We need four spacers a year for the corner guides of a press tool. Each lifts a guide holder 22 mm off the tool's ground base plate.

Take the guide axis as datum. The holder's sole is 126 x 72 mm. It is held by M10 screws at (±50, ±22) and located by 8 mm dowels at (±50, 0); both run through the spacer into the base. A 38 mm post with a ball cage, 48 mm over the balls, passes up the middle and must never touch.

Side thrust reaches 3 kN if one guide takes it all, acting 34 mm above the spacer. All four holders must stand level and square. Expect grease and oil mist.

The thrust is small for a block this size. Two 8 mm dowels share 3 kN, 1.5 kN each, and press on the 22 mm deep holes with 1,500 / (8 x 22) = 8.5 MPa. Soft C45 is ample, and the dowel holes can be reamed in line with the base.

The outline follows the holder's sole, 126 x 72 mm, so the holder is supported out to its screws. It is milled from plate with 3 mm corners and 1 mm chamfers. The middle is bored 50 mm, 1 mm clear of the cage all round. Screw holes are 11 mm and locate nothing. The dowel holes are 8.015 mm, a push fit, so the spacer lifts off its dowels.

Level and square depend on the two faces, so the four are ground to 22 mm together.

CAD program (build123d, mm):

```python
"""Holder spacer."""

from typing import NamedTuple
from build123d import *

FRONT, REAR = -1, 1
UP = (Align.CENTER, Align.CENTER, Align.MIN)


def on(side, points):
    """Places or corners of the rear side, put on the given side."""
    return [(x, side * y, *radius) for x, y, *radius in points]


def both(*points):
    return on(FRONT, points) + on(REAR, points)


PLATE_R = 2
EDGE = 1
DOWEL_SLIP = 0.015
HOLDER_L = 126
HOLDER_W = 72
HOLDER_R = 3
SPACER_T = 22
POST_CLEARANCE = 50
HOLDER_SCREWS = both((-50, 22), (50, 22))
HOLDER_DOWELS = [(-50, 0), (50, 0)]  # blind in the holder, and reamed from the back of the base plate
CLEARANCE = {4: 4.5, 6: 6.6, 8: 9, 10: 11, 16: 17.5}


class Holes(NamedTuple):
    """One row of a hole chart."""
    kind: str  # jig (drilled first of all), drill, flat (flat-bottomed), tap, ream, and last wire, sink (both spark-eroded) or grind
    d: float
    at: list
    depth: float = 0  # 0: through
    back: bool = False  # measured from the back


SPACER_HOLES = [Holes("drill", CLEARANCE[10], HOLDER_SCREWS), Holes("ream", 8 + DOWEL_SLIP, HOLDER_DOWELS)]


def outline(corners, gap=0):
    """A polygon with a radius at each corner, grown by a gap."""
    with BuildSketch() as sketch:
        turning = sum(a[0] * b[1] - a[1] * b[0] for a, b in zip(corners, corners[1:] + corners[:1]))
        Polygon(*[corner[:2] for corner in (corners if turning > 0 else corners[::-1])], align=None)
        for x, y, radius in corners:
            fillet(sketch.vertices().sort_by_distance((x, y, 0))[0], radius)
        if gap:
            offset(amount=gap)
    return sketch.sketch


def plate(shape, thickness, chart, openings=(), edge=EDGE):
    """A plate with chamfered rims, the holes of its chart, and shaped openings (corners, gap)."""
    with BuildPart() as piece:
        extrude(shape, thickness, dir=(0, 0, 1))
        if edge:
            chamfer(piece.edges().filter_by(Plane.XY), edge)
        for row in chart:
            depth = row.depth or thickness
            with Locations(*[(x, y, 0 if row.back else thickness - depth) for x, y in row.at]):
                Cylinder(row.d / 2, depth, align=UP, mode=Mode.SUBTRACT)
        for corners, gap in openings:
            extrude(outline(corners, gap), thickness, dir=(0, 0, 1), mode=Mode.SUBTRACT)
    return piece.part


def block(size, chart, radius=PLATE_R, edge=EDGE):
    length, width, height = size
    with BuildSketch() as shape:
        RectangleRounded(length, width, radius)
    return plate(shape.sketch, height, chart, edge=edge)


with BuildPart() as spacer:
    add(block((HOLDER_L, HOLDER_W, SPACER_T), SPACER_HOLES, HOLDER_R))
    Hole(POST_CLEARANCE / 2)

result = spacer.part
```
